300 of these are needed a year, one for each robot. The part holds a cable clamp off the upright side wall of the robot's column, where the bundle runs forward before it turns up the arm. Project the clamp's M8 insert onto the wall and take that point as datum: four M8 threads lie 84 and 105 mm to the left of it as you face the wall, 28 and 78 mm above the plane of the clamp's foot. The insert stands 123 mm off the wall, and the clamp points down, away from the threads. The wall is flat and continuous here up to 89 mm above the clamp's plane, where its top edge begins to round off. A hard stop makes the bundle pull with up to 200 N in any direction.

The threads are all to one side, so I need a broad foot that carries the load across to them, with an upright at its other end. One laser-cut blank of 6 mm S235 with a single bend does both.

The foot is 142 mm long, from 120 mm on the threads' side to 22 mm on the other, and reaches 92 mm from the clamp's plane. It lies flat on the wall, which backs it up when the clamp is pushed inward; only its upper edge runs up to 3 mm over the rounding, clear of the screw heads. Four 9 mm holes in a 21 × 50 mm pattern resist twisting as well as prying.

The upright is 44 mm wide and 145 mm high, with 22 mm of sheet beyond the centre of the clamp's hole. At its root 200 N × 123 mm gives 24.6 N m, or 93 MPa, well under the yield of 235. The inside radius of the bend is 8 mm, and the part is powder coated black.

The part in build123d (millimetres):

```python
"""Cheek bracket."""

import math
from collections import namedtuple
from build123d import *

UP, DOWN, REAR, FRONT, FAR, NEAR = (0, 0, 1), (0, 0, -1), (1, 0, 0), (-1, 0, 0), (0, 1, 0), (0, -1, 0)
ORIGIN = (0, 0, 0)
PITCH = {3: 0.5, 4: 0.7, 5: 0.8, 6: 1, 8: 1.25, 10: 1.5, 12: 1.75, 16: 2, 20: 2.5, 24: 3}  # ISO 261 coarse
CLEAR = {3: 3.4, 4: 4.5, 5: 5.5, 6: 6.6, 8: 9, 10: 11, 12: 13.5, 16: 17.5, 20: 22}  # ISO 273 medium
LEAD_IN = 1
Seat = namedtuple("Seat", "name at way d depth island mouth", defaults=(0, 0))  # round pocket with its floor at "at"; mouth: height of a fit's lead-in
Flat = namedtuple("Flat", "name at way w h depth")  # faced pad
Slot = namedtuple("Slot", "name at way along length width depth")  # with round ends
Scallops = namedtuple("Scallops", "name points way at d depth")  # seats behind a flange, cut from its rim by a disc of that diameter with its centre on each point
Holes = namedtuple("Holes", "name points way d depth kind fine", defaults=("drill", None))  # kind: drill, deep, tap, ream or sink; fine: a pitch that is not the coarse one


def frame(at, way=UP, x=None):
    return Plane(origin=at, z_dir=way, x_dir=x or (FAR if abs(Vector(way).X) > 0.99 else REAR)).location


def spot(place, *point):
    return (place * Pos(*point)).position


def polar(radius, angle):
    return radius * math.cos(math.radians(angle)), radius * math.sin(math.radians(angle))


def circle(at, way, d, count, start=0):
    """Points on a bolt circle; count may be a list of angles."""
    angles = count if isinstance(count, list) else [360 * k / count for k in range(count)]
    return [spot(frame(at, way), *polar(d / 2, start + a)) for a in angles]


FLANGE_Z = 290
ZERO_D = 8
Motor = namedtuple("Motor", "square corner flange body cap_d cap pilot circle screw shaft shaft_l key hub seal socket")
SMALL = Motor(130, 165, 12, 195, 90, 50, 110, 145, 8, 22, 55, 6, 40, (40, 62, 7), 82)  # 2 kW, 130 flange
Reducer = namedtuple("Reducer", "d flange pilot rear carrier height ring case output pin zero", defaults=(None,))
WRIST = Reducer(222, 55, 170, 9, 150, 62, 73, (203, 16, 8, 11.25), [(112, 12, 10, 15)], (112, 180), (164, 90))  # axis 6
PIN_D, PIN_L, PIN_HOLE = 8, 24, 8.5  # clocking pins, ISO 2338, half their length in the reducer; the pilot does the centring
PLUG_THREAD, PLUG_PITCH = 10, 1  # screw plugs to DIN 908
TAPER_THREAD, TAPER_PITCH, TAPER_L, GREASE_WAY = 16, 1.5, 10, 14  # flush taper plugs to DIN 906, and the passage behind them
KEEPER_CIRCLE = 98
BULKHEAD_D = 20
GEAR_W = 25
GEAR_CIRCLE = 176
GEAR_SCREWS = 6
GEAR_WEB = 12
TUBE_CIRCLE = 134
TUBE_FLANGE = 8
CAP_T = 10
CAP_CIRCLE = 146
PIN_CIRCLE = 80
PIN_HEAD = 8
PIN_PITCH = 1.5
PULLER_THREAD = 20
CARTRIDGE_T = 12
CASE_6_Z = 207
MOTOR_6_Z = 145
CARRIER_6_Z = CASE_6_Z + WRIST.height
ADAPTER_R, GREASE_6_Z = 84, 32
TOOL_CIRCLE = 125
TOOL_SINK = 11
TOOL_T, TOOL_PLUG_Z = FLANGE_Z - CARRIER_6_Z, 10
BARREL_D = 240
BARREL_WALL = 10
BARREL_SCREWS = 8
END_PLATE_T = 12
END_CAP_H = 46
END_CAP_CIRCLE = 130
HEAD_L = 70
HEAD_SQUARE = 170
HEAD_ROOM_Z = 36
BUSH_D = 50
BUSH_RIM = 14
BUSH_CIRCLE = 70
BUSH_SINK = 6.5
NIPPLE_Z = -10
NIPPLE_THREAD = 6
Bracket = namedtuple("Bracket", "x0 x1 foot holes leg width skew leg_holes hole_d bend", defaults=(44, 0, None, CLEAR[8], 8))
BRACKET_T, HARD_BEND, BRACKET_SCREW = 6, 14, 8  # the two longest brackets are of S355, which needs the wider bend
CLAMP_IN = 22
BRACKETS = {"Arm bracket": Bracket(-22, 22, 146, [(0, 35), (0, 125)], 165, skew=22),
            "Loop bracket": Bracket(-34, 22, 76, [(-11, 30), (11, 30), (-22, 64), (0, 64)], 275, skew=50, bend=HARD_BEND),
            "Side bracket": Bracket(-48, 48, 52, [(-32, 32), (32, 32)], 130),
            "Cheek bracket": Bracket(-120, 22, 92, [(x, y) for x in (-105, -84) for y in (28, 78)], 145),
            "Tail bracket": Bracket(-22, 170, 54, [(112, 28), (156, 28)], 125),
            "Short bracket": Bracket(-22, 22, 44, [(-11, 30), (11, 30)], 70),
            "Deck bracket": Bracket(-22, 22, 47, [(-11, 35), (11, 35)], 55),
            "Air bracket": Bracket(-52, 52, 40, [(-30, 28), (30, 28)], 100, 104, 0, [(-34, 76, BULKHEAD_D + 0.5), (-4, 76, BULKHEAD_D + 0.5)]),
            "Wrist stay": Bracket(-16, 16, 56, [(0, 28), (0, 46)], 230, 32, -15, hole_d=CLEAR[6], bend=HARD_BEND)}
STAY_ON_BRACKET = frame((34, 0, 80), NEAR, FRONT)


def bracket_screws(name, place, z=0):
    return [spot(place, x, y, z) for x, y in BRACKETS[name].holes]


def plug_taps(points, way, depth, name="grease plugs"):
    return Holes(name, points, way, PLUG_THREAD, depth, "tap", PLUG_PITCH)


def taper_port(at, way, length=0):
    return [Holes("grease plug", [at], way, TAPER_THREAD, TAPER_L + 5, "tap", TAPER_PITCH), *[Holes("grease passage", [at], way, GREASE_WAY, length, "deep")] * bool(length)]


def pin_hole(at, way, d, angle=0, pressed=False):
    """The hole for the clocking pin that stands at that angle on the face opposite."""
    return Holes("clocking pin", circle(at, way, d, [-angle]), way, *((PIN_D, PIN_L / 2, "ream") if pressed else (PIN_HOLE, PIN_L / 2 + 1)))


def bolts(at, way, pattern):
    d, count, _, start = pattern
    return circle(at, way, d, count, start)


BUSH_Z = HEAD_L - BUSH_RIM
NIPPLE_AT = (HEAD_SQUARE / 2, 0, BUSH_Z + NIPPLE_Z)
DRILLED = {
    "Air bracket": [Holes("stay screws", bracket_screws("Wrist stay", STAY_ON_BRACKET), NEAR, 6, BRACKET_T + 2, "tap")],
    "Centre gear": [Seat("web", (0, 0, GEAR_WEB), UP, 232, GEAR_W - GEAR_WEB + 1, 140), Holes("screws", circle((0, 0, GEAR_WEB), UP, GEAR_CIRCLE, GEAR_SCREWS), UP, CLEAR[8], GEAR_WEB + 0.5, "sink")],
    "Front head": [Holes("bush screws", circle((0, 0, BUSH_Z), UP, BUSH_CIRCLE, 4, 45), UP, 6, BUSH_Z - HEAD_ROOM_Z + 2, "tap"),
                   Holes("grease nipple", [NIPPLE_AT], REAR, NIPPLE_THREAD, 8, "tap"), Holes("grease passage", [NIPPLE_AT], REAR, 5, (HEAD_SQUARE - BUSH_D) / 2 + 1, "deep")],
    "Guide bush": [Holes("counterbores", circle((0, 0, BUSH_RIM), UP, BUSH_CIRCLE, 4, 45), UP, 11, BUSH_SINK, "sink"), Holes("screws", circle((0, 0, BUSH_RIM - BUSH_SINK), UP, BUSH_CIRCLE, 4, 45), UP, CLEAR[6], BUSH_RIM - BUSH_SINK + 1),
                   *[Holes("grease hole", [(*polar(BUSH_D / 2, a), NIPPLE_Z)], (*polar(1, a), 0), 4, 5) for a in (0, 90, 180, 270)]],
    "Cable tube": [Holes("screws", circle((0, 0, -TUBE_FLANGE), DOWN, TUBE_CIRCLE, 4, 45), DOWN, CLEAR[6], TUBE_FLANGE + 1)],
    "End plate": [Holes("screws", circle((0, 0, END_PLATE_T), UP, BARREL_D - BARREL_WALL, BARREL_SCREWS, 22.5), UP, CLEAR[5], END_PLATE_T + 0.5),
                  Holes("cap screws", circle((0, 0, END_PLATE_T), UP, END_CAP_CIRCLE, 6), UP, 6, END_PLATE_T + 5, "tap")],
    "End cap": [Holes("screws", circle((0, 0, CAP_T), UP, END_CAP_CIRCLE, 6), UP, CLEAR[6], CAP_T + 1),
                plug_taps([(0, 0, END_CAP_H)], UP, 19, "jack screw")],
    "Rod pin": [Holes("screws", circle((0, 0, PIN_HEAD), UP, PIN_CIRCLE, 4), UP, CLEAR[8], PIN_HEAD + 1), Holes("puller thread", [(0, 0, PIN_HEAD)], UP, PULLER_THREAD, 18, "tap", PIN_PITCH)],
    "Trunnion cap": [Holes("screws", circle((0, 0, CAP_T), UP, CAP_CIRCLE, 4), UP, CLEAR[8], CAP_T + 1)],
    "Bearing cartridge": [Holes("screws", circle((0, 0, CARTRIDGE_T), UP, KEEPER_CIRCLE, 4), UP, CLEAR[6], CARTRIDGE_T + 1)],
    "Motor adapter": [Holes("reducer screws", bolts((0, 0, CASE_6_Z - MOTOR_6_Z), UP, WRIST.case), UP, CLEAR[8], 7), Holes("motor screws", circle(ORIGIN, DOWN, SMALL.circle, 4, 45), DOWN, 8, 17, "tap"),
                      pin_hole((0, 0, CASE_6_Z - MOTOR_6_Z), UP, WRIST.case[0]), *taper_port((-ADAPTER_R, 0, GREASE_6_Z), FRONT, ADAPTER_R - 20)],
    "Tool flange": [Holes("counterbores", bolts((0, 0, TOOL_T), UP, WRIST.output[0]), UP, 17, TOOL_SINK, "sink"), Holes("carrier screws", bolts((0, 0, TOOL_T - TOOL_SINK), UP, WRIST.output[0]), UP, CLEAR[10], TOOL_T - TOOL_SINK + 1),
                    Holes("tool screws", circle((0, 0, TOOL_T), UP, TOOL_CIRCLE, 6, 30), UP, 10, 13, "tap"), Holes("tool dowel", [(TOOL_CIRCLE / 2, 0, TOOL_T)], UP, 10, 12, "ream"),
                    Holes("plug face", [(0, 0, TOOL_PLUG_Z + 3)], UP, 17, 3, "sink"), Seat("mastering notch", (*polar(WRIST.zero[0] / 2, WRIST.zero[1]), -5.5), UP, ZERO_D, TOOL_T + 6),
                    plug_taps([(0, 0, TOOL_PLUG_Z)], UP, TOOL_PLUG_Z + 2), pin_hole(ORIGIN, DOWN, *WRIST.pin)]}


def chamfered(corners):
    """The corners with each chamfer written out as two."""
    out = []
    for k, c in enumerate(corners):
        if len(c) > 2 and c[2] < 0:
            for other in (corners[k - 1], corners[(k + 1) % len(corners)]):
                share = -c[2] / math.dist(c[:2], other[:2])
                out.append((c[0] + (other[0] - c[0]) * share, c[1] + (other[1] - c[1]) * share))
        else:
            out.append(c)
    return out


def outline(corners):
    corners = chamfered(corners)
    if sum(a[0] * b[1] - a[1] * b[0] for a, b in zip(corners, corners[1:] + corners[:1])) < 0:
        corners = corners[::-1]
    bends = []
    for k, c in enumerate(corners):
        here = Vector(*c[:2])
        back, on = ((Vector(*other[:2]) - here).normalized() for other in (corners[k - 1], corners[(k + 1) % len(corners)]))
        half = math.radians(back.get_angle(on)) / 2
        bends.append([here + back * (c[2] / math.tan(half)), here + (back + on).normalized() * (c[2] / math.sin(half) - c[2]), here + on * (c[2] / math.tan(half))] if len(c) > 2 else [here])
    with BuildSketch() as sketch:
        with BuildLine():
            for k, bend in enumerate(bends):
                assert (bend[0] - bends[k - 1][-1]).dot(Vector(*corners[k][:2]) - Vector(*corners[k - 1][:2])) > 0, f"radii overlap at {corners[k]}"
                Line(bends[k - 1][-1], bend[0])
                if len(bend) > 1:
                    ThreePointArc(*bend)
        make_face()
    return sketch.sketch


def oblong(x0, x1, y0, y1, radius):
    return outline([(x0, y0, radius), (x1, y0, radius), (x1, y1, radius), (x0, y1, radius)])


def turned(profile, at=ORIGIN, way=UP):
    with BuildPart() as body:
        revolve(Plane.XZ * outline(profile), Axis.Z)
    return frame(at, way) * body.part


def rod(d, z0, z1, at=ORIGIN, way=UP, bore=0):
    return turned([(bore / 2, z0), (d / 2, z0), (d / 2, z1), (bore / 2, z1)], at, way)


def prism(sketch, at, way, length):
    with BuildPart() as body:
        extrude(sketch, amount=length, dir=UP)
    return frame(at, way) * body.part


def pilot_hole(cut):
    """Diameter and depth of the drill that makes or prepares a hole."""
    if cut.kind == "tap":
        pitch = cut.fine or PITCH[cut.d]
        return {8: 6.8, 12: 10.2}.get(cut.d, cut.d - pitch), cut.depth + 2.5 * pitch
    return (round(cut.d - 0.3, 1), cut.depth + 2) if cut.kind == "ream" else (cut.d, cut.depth)


def slot_mouth(cut):
    with BuildSketch(Plane(frame(cut.at, cut.way, cut.along))) as mouth:
        SlotOverall(cut.length, cut.width)
    return mouth.sketch


def removed(cut):
    """The solids that a machined feature takes away."""
    if isinstance(cut, Slot):
        return [Solid.extrude(slot_mouth(cut).face(), Vector(cut.way) * -cut.depth)]
    if isinstance(cut, Scallops):
        return [rod(cut.d, -cut.depth, 0, p, cut.way) for p in cut.points]
    if isinstance(cut, Flat):
        return [prism(oblong(-cut.w / 2, cut.w / 2, -cut.h / 2, cut.h / 2, 20), cut.at, cut.way, cut.depth)]
    if isinstance(cut, Seat):
        r, ri = cut.d / 2, cut.island / 2
        outer = [(r, cut.mouth - LEAD_IN), (r + LEAD_IN, cut.mouth), (r + LEAD_IN, cut.depth)] if cut.mouth and not ri else [(r, cut.depth)]
        inner = [(ri - LEAD_IN, cut.depth), (ri - LEAD_IN, cut.mouth), (ri, cut.mouth - LEAD_IN)] if cut.mouth and ri else [(ri, cut.depth)]
        return [turned([(ri, 0), (r, 0), *outer, *inner], cut.at, cut.way)]
    d, depth = pilot_hole(cut)
    tip = 0 if cut.kind == "sink" else d / 2 * math.tan(math.radians(31 if cut.kind == "deep" else 20))
    step = [(d / 2, -cut.depth), (cut.d / 2, -cut.depth)] if d != cut.d else []
    hole = turned([(0, -depth - tip), (d / 2, -depth), *step, (cut.d / 2, 0.5), (0, 0.5)])
    return [frame(p, cut.way) * hole for p in cut.points]


def machine(cuts):
    if cuts:
        add([solid for cut in cuts for solid in removed(cut)], mode=Mode.SUBTRACT)


def leg_holes(b):
    return b.leg_holes or [(b.skew, b.leg - CLAMP_IN, CLEAR[BRACKET_SCREW])]


def bracket_flats(b):
    """The corners of foot (x, y) and leg (x, z), each from the end of the bend on."""
    half, start, top = b.width / 2, BRACKET_T + b.bend, b.leg - 2 * CLAMP_IN
    right, left = [(half, start + 2), (b.x1, start + 2, 4)] if b.x1 > half else [], [(b.x0, start + 2, 4), (-half, start + 2)] if b.x0 < -half else []
    foot = [(half, start), *right, (b.x1, b.foot, 8), (b.x0, b.foot, 8), *left, (-half, start)]
    side = lambda x: [(x, start), *([(x, 30), (x + b.skew, top)] if b.skew else []), (x + b.skew, b.leg, 8)]
    return foot, side(-half) + side(half)[::-1]


name = "Cheek bracket"

b = BRACKETS[name]
start, (foot, leg) = BRACKET_T + b.bend, bracket_flats(b)
with BuildPart() as angle:
    extrude(outline(foot), amount=BRACKET_T, dir=UP)
    with BuildSketch(Plane.YZ):
        with Locations((start, start)):
            Circle(start)
            Circle(b.bend, mode=Mode.SUBTRACT)
        Rectangle(start, start, align=Align.MIN, mode=Mode.INTERSECT)
    extrude(amount=b.width / 2, both=True)
    extrude(Plane.XZ * outline(leg), amount=BRACKET_T, dir=FAR)
    add([rod(b.hole_d, -1, BRACKET_T + 1, (x, y, 0)) for x, y in b.holes] + [rod(d, -1, BRACKET_T + 1, (x, 0, z), FAR) for x, z, d in leg_holes(b)], mode=Mode.SUBTRACT)
    machine(DRILLED.get(name, []))

result = angle.part
```
